A roller beside a robot's turret holds the upper run of the track down, and this post carries the roller's axle above the edge of the hull. From the roller's axis, the hull's top edge is 52 mm below, and its side wall, 6 mm thick, has 9 mm holes 75 mm below at 28 mm to either side and one 98 mm below in the middle; the axle has a flat foot of 32 mm with an M10 thread in its end, and the roller begins 34 mm out from the hull's face. The track pushes the roller up with as much as 1.4 kN, 70 mm out from that face. It works in mud and rain, at 40 pieces a year.

This is a flat job: three screws at the bottom, one axle at the top, and a load that bends the post. A plate of 12 mm 6061-T6 does it, laser cut, then drilled and tapped.

The worst section is just under the axle's foot. There 1.4 kN acts 64 mm from the plate's middle, about 90 N m, and the plate is 60 mm wide: 62 MPa, a quarter of the yield strength. Lower down it widens to 88 mm, which takes in the three screws and laps 60 mm onto the hull.

The lower holes are tapped M8 right through, so that the screws come from inside the hull and no nuts stand out toward the track. The upper hole is 11 mm, for an M10 screw from behind into the axle. All corners are rounded, by 10 mm below and 16 mm at the top.

The model, in build123d:

```python
"""Roller post."""

from build123d import *

DOWN = (0, 0, -1)
BASE = (Align.CENTER, Align.CENTER, Align.MIN)
CUT = Mode.SUBTRACT
CLEARANCE = {3: 3.4, 4: 4.5, 5: 5.5, 6: 6.6, 8: 9, 10: 11}
POST_SCREWS = [(-28, -75), (28, -75), (0, -98)]


def outline(points):
    """A polygon; a third number on a corner is its radius."""
    if sum(a[0] * b[1] - a[1] * b[0] for a, b in zip(points, points[1:] + points[:1])) < 0:
        points = points[::-1]
    with BuildSketch() as sketch:
        with BuildLine():
            Polyline(*[p[:2] for p in points], close=True)
        make_face()
        for x, y, r in (p for p in points if len(p) > 2):
            fillet(sketch.vertices().sort_by_distance((x, y, 0))[0], r)
    return sketch.sketch


def slab(sketch, z0, z1, mode=Mode.ADD, plane=Plane.XY):
    extrude(plane.offset(z0) * sketch, z1 - z0, dir=plane.z_dir, mode=mode)


def on(z, spots, place=Location()):
    return [(place * Pos(x, y, z)).position for x, y in spots]


def drill(points, d, depth, way=DOWN):
    with Locations(*[Plane(p, z_dir=way) for p in points]):
        Cylinder(d / 2, depth, align=BASE, mode=CUT)


with BuildPart() as piece:
    slab(outline([(-44, -112, 10), (44, -112, 10), (44, -60, 10), (18, 22, 16), (-18, 22, 16), (-44, -60, 10)]), 0, 12)
    drill(on(12, [(0, 0)]), CLEARANCE[10], 12)
    drill(on(12, POST_SCREWS), 8, 12)

result = piece.part
```
